A robot's right hand has a servo and a line drum inside, reached through an opening on the palm side. The opening needs a lid. From the wrist flange's centre: d toward the fingers, x toward the little finger, p toward the palm side.

- The hand's outside is a smooth form through rounded rectangles. At d = 0: x ±26, p −23 to 24, corner radius 16. At d = 42: x ±29, p −26 to 25.5, radius 16. At d = 84: x −36 to 35, p −21 to 20, radius 15. The lid continues it.
- The opening is cut flat at p = 17, from d = 14 to 76.
- Posts in the hand end at p = 17, at x = ±20.5, d = 36, with pilots for 2.9 mm tapping screws (head 5.5 × 2.4 mm).
- The drum, 22 mm wide at x = 0, d = 32, rises to p = 22.6.
- A wall in the hand, with eyes for the fingers' lines, stands up through the opening to p = 18.5, at x = −7.5 to 17.5, d = 71 to 76.
- A tight knitted glove goes over everything and must not snag.

Yearly need: one.

The lid is curved in both directions and only one is made, so a mould is out of the question. Sintered PA12 gives the form directly, and it is dyed dark, so that scratches don't show white.

It is a shallow arch, 61.4 mm long, with 0.3 mm of play at each end of the opening. The outside is the hand's own surface. The wall is 2.2 mm, which is stiff enough under the glove, leaves the drum free to turn and clears the wall with the eyes by about 0.6 mm. The arch is open at both ends, since the hand closes them.

At the two screws the lid is solid down to p = 17, so that it sits on the posts and doesn't bend when they are tightened. Each screw has a 6 mm pocket with a 2 mm floor and a 3.2 mm hole. The head then ends at p = 21.4, about 2 mm below the surface at its middle and just under it at its outer edge, and the glove slides over it.

The model, in CadQuery:

```python
"""Right palm cover. The origin is the wrist flange's centre; x is the brief's x, y = -p and z = -d. The left lid is built first, with y = p, and then mirrored."""

import math
import cadquery as cq

STOUT = 2
COVER_HOLE = 3.2
PALM_ROWS = [(0, -26, 26, -23, 24, 16), (42, -29, 29, -26, 25.5, 16), (84, -36, 35, -21, 20, 15), (126, -42, 41, -14, 14, 11.5), (168, -40, 39, -10.5, 10.5, 8)]
PALM_WALL = 2.2
COVER_Y, COVER_DEPTH, COVER_SCREWS = 17, (14, 76), [(-20.5, -36), (20.5, -36)]  # the lid over drum and servo


def hand_form(grow):
    """The hand's outer form, grown all round."""
    sections = []
    for depth, x0, x1, y0, y1, r in PALM_ROWS:
        section = (
            cq.Workplane("XY", origin=((x0 + x1) / 2, (y0 + y1) / 2, -depth))
            .rect(x1 - x0 + 2 * grow, y1 - y0 + 2 * grow)
            .val()
        )
        sections.append(section.fillet2D(r + grow, section.Vertices()))
    return cq.Workplane(obj=cq.Solid.makeLoft(sections))


def cover_room(gap):
    """What the lid takes of the hand, with a gap at each end."""
    return (
        cq.Workplane("XY")
        .box(100, 30, COVER_DEPTH[1] - COVER_DEPTH[0] - 2 * gap, centered=(True, False, False))
        .translate((0, COVER_Y, -COVER_DEPTH[1] + gap))
    )


def hand_shell():
    """Palm and lid as one, with the posts of the lid's screws."""
    posts = (
        cq.Workplane("XZ", origin=(0, COVER_Y - 10, 0))
        .pushPoints([(x + math.copysign(4, x), z) for x, z in COVER_SCREWS])
        .rect(16, 8)
        .extrude(-30)
    )
    room = hand_form(-PALM_WALL).cut(posts)
    return hand_form(0).cut(room)


def make_left_palm_cover():
    seats = cq.Workplane("XZ", origin=(0, COVER_Y + STOUT, 0)).pushPoints(COVER_SCREWS)
    heads = seats.circle(3).extrude(-12)
    holes = seats.circle(COVER_HOLE / 2).extrude(STOUT)
    return hand_shell().intersect(cover_room(0.3)).cut(heads).cut(holes)


left = make_left_palm_cover()

result = left.mirror("XZ")
```
